Right outer wall of a tracked robot's hull; it also holds the track's outer rail. Positions are (distance from the rear face, height above ground), in mm.

- Fixed between end plates at 1.5 and 1298.5; top at 493, frame underside at 230.
- Rail, flat on its inner face: two M10 bolts at each of 365 and 825, 42 either side, height 120. A 22 mm collar at height 100 enters each station from below. Load 1.0 kN upward each; side forces are taken elsewhere.
- A motor 120 mm in diameter enters from outside at 1090 and is set between heights 333 and 341.
- Its carrier, outside: M8 at (1010, 250), (1010, 335), (1172, 285), (1172, 345), and an M10 through to the rail at (1022, 172).
- Latches: M4 at 168, 202, 898 and 932, height 444. Lid strap: M5 at (620, 460).
- 30 a year.

One flat sheet can be both wall and track mounting, which saves separate brackets and keeps all the holes true to each other. I laser-cut it from 2 mm S235. With no side force to carry, it needs no bends: 1.0 kN across a 130 mm wide lobe is only a few MPa.

Two lobes reach down to height 96 for the rail. Between them the edge arches up to 226, since nothing is bolted there. The collar notches are 23 mm wide, open below and flared by 3 mm a side, so the track unit centres itself as it is raised.

The motor opening is a slot 123 mm wide with 8 mm of travel, which leaves 1.5 mm round the motor at every setting. A rounded tab, 36 mm wide, comes down behind the carrier for the M10, with a 12 mm hole. The carrier's M8 holes are 10.5 mm for weld nuts, and the latch holes are 5.4 mm for press-in nuts.

The part in CadQuery (millimetres):

```python
"""Side plate."""

import cadquery as cq

SIDES = (-1, 1)
THIN = 1.5
SIDE_T = 2
CLEAR = {3: 3.4, 4: 4.5, 5: 5.5, 6: 6.6, 8: 9, 10: 11, 12: 13}
LENGTH = 1300
FRAME_Z = 230
WALL_TOP = 493
LOBE_Z, LOBE_HALF, ARCH_Z, ARCH_R, SKIRT_R = 96, 65, 226, 170, 300
LOBE_BOLT, LOBE_BOLT_Z, LOBE_NOTCH, NOTCH_FLARE = 42, 120, 23, 3
COLLAR_D = 22
WELD_NUT = {8: (14, 6.5, 10.5, 0.9), 10: (17, 8, 12.5, 1.15)}  # DIN 929: flats, height, hole for the collar, collar
STAY_Y = 620
STAY_Z = 460
LATCH_Y, LATCH_Z, LATCH_SCREW = (185, 915), 450, (17, -6)
DRIVE = (1090, 150)
RAIL_NOSE = 50
PIVOT_Y = (365, 825)
PIVOT_Z = 100
MOTOR = (DRIVE[0], 335)
MOTOR_D = 120
CHAIN_ADJUST = (-2, 6)  # the motor's travel in its slots; a new chain is taut at 0.5
MOTOR_SLOT, MOTOR_TRAVEL = (MOTOR[0], MOTOR[1] + sum(CHAIN_ADJUST) / 2), CHAIN_ADJUST[1] - CHAIN_ADJUST[0]
PLATE_BOLTS = ((1010, 250), (1010, 335), (1172, 285), (1172, 345))
TIE, TAB_W, TAB_ROOT_R, TAB_HOLE = (1022, 172), 36, 6, 12  # a bolt ties the drive plate to the outer rail, through a tab of the side plate


def holes(body, points, d):
    return body.cut(cq.Workplane("XY").pushPoints(points).circle(d / 2).extrude(SIDE_T))


def lobe_holes(body, y):
    """Two bolt holes for a track rail, and the flared notch in which its pilot collar seats."""
    body = holes(body, [(y + k * LOBE_BOLT, LOBE_BOLT_Z) for k in SIDES], CLEAR[10])
    r, seat = LOBE_NOTCH / 2, PIVOT_Z + (COLLAR_D - LOBE_NOTCH) / 2
    body = holes(body, [(y, seat)], LOBE_NOTCH)
    flare = [(y - r, seat), (y - r - NOTCH_FLARE, LOBE_Z), (y + r + NOTCH_FLARE, LOBE_Z), (y + r, seat)]
    return body.cut(cq.Workplane("XY").polyline(flare).close().extrude(SIDE_T))


CLINCH = {4: (5.4, 7.9, 2), 5: (6.4, 8.7, 2)}  # shank, body, height

(a, b), rear, front = PIVOT_Y, THIN, LENGTH - THIN
plate = (
    cq.Workplane("XY")
    .moveTo(b + LOBE_HALF + ARCH_R, FRAME_Z)
    .lineTo(front, FRAME_Z)
    .lineTo(front, WALL_TOP)
    .lineTo(rear, WALL_TOP)
    .lineTo(rear, FRAME_Z)
    .lineTo(RAIL_NOSE, FRAME_Z)
    .radiusArc((a - LOBE_HALF, LOBE_Z), SKIRT_R)
    .lineTo(a + LOBE_HALF, LOBE_Z)
    .threePointArc(((a + b) / 2, ARCH_Z), (b - LOBE_HALF, LOBE_Z))
    .lineTo(b + LOBE_HALF, LOBE_Z)
    .radiusArc((b + LOBE_HALF + ARCH_R, FRAME_Z), ARCH_R + 5)
    .close()
    .extrude(SIDE_T)
    .edges("|Z")
    .edges("<Y")
    .fillet(12)
)
for y in PIVOT_Y:
    plate = lobe_holes(plate, y)

# the tab behind the drive plate
tab = (
    cq.Workplane("XY")
    .center(TIE[0], FRAME_Z)
    .slot2D(2 * (FRAME_Z - TIE[1]) + TAB_W, TAB_W, 90)
    .extrude(SIDE_T)
)
tab_root = cq.selectors.BoxSelector(
    (TIE[0] - TAB_W / 2 - 2, FRAME_Z - 15, -1),
    (TIE[0] + TAB_W / 2 + 2, FRAME_Z + 5, SIDE_T + 1),
)
plate = plate.union(tab).edges("|Z").edges(tab_root).fillet(TAB_ROOT_R)
plate = holes(plate, [TIE], TAB_HOLE)

# the motor goes in from outside
plate = plate.cut(
    cq.Workplane("XY").center(*MOTOR_SLOT).slot2D(MOTOR_TRAVEL + MOTOR_D + 3, MOTOR_D + 3, 90).extrude(SIDE_T)
)
plate = holes(plate, PLATE_BOLTS, WELD_NUT[8][2])
plate = holes(plate, [(y + k * LATCH_SCREW[0], LATCH_Z + LATCH_SCREW[1]) for y in LATCH_Y for k in SIDES], CLINCH[4][0])
plate = holes(plate, [(STAY_Y, STAY_Z)], 5)  # the stay's flush stud

result = plate
```
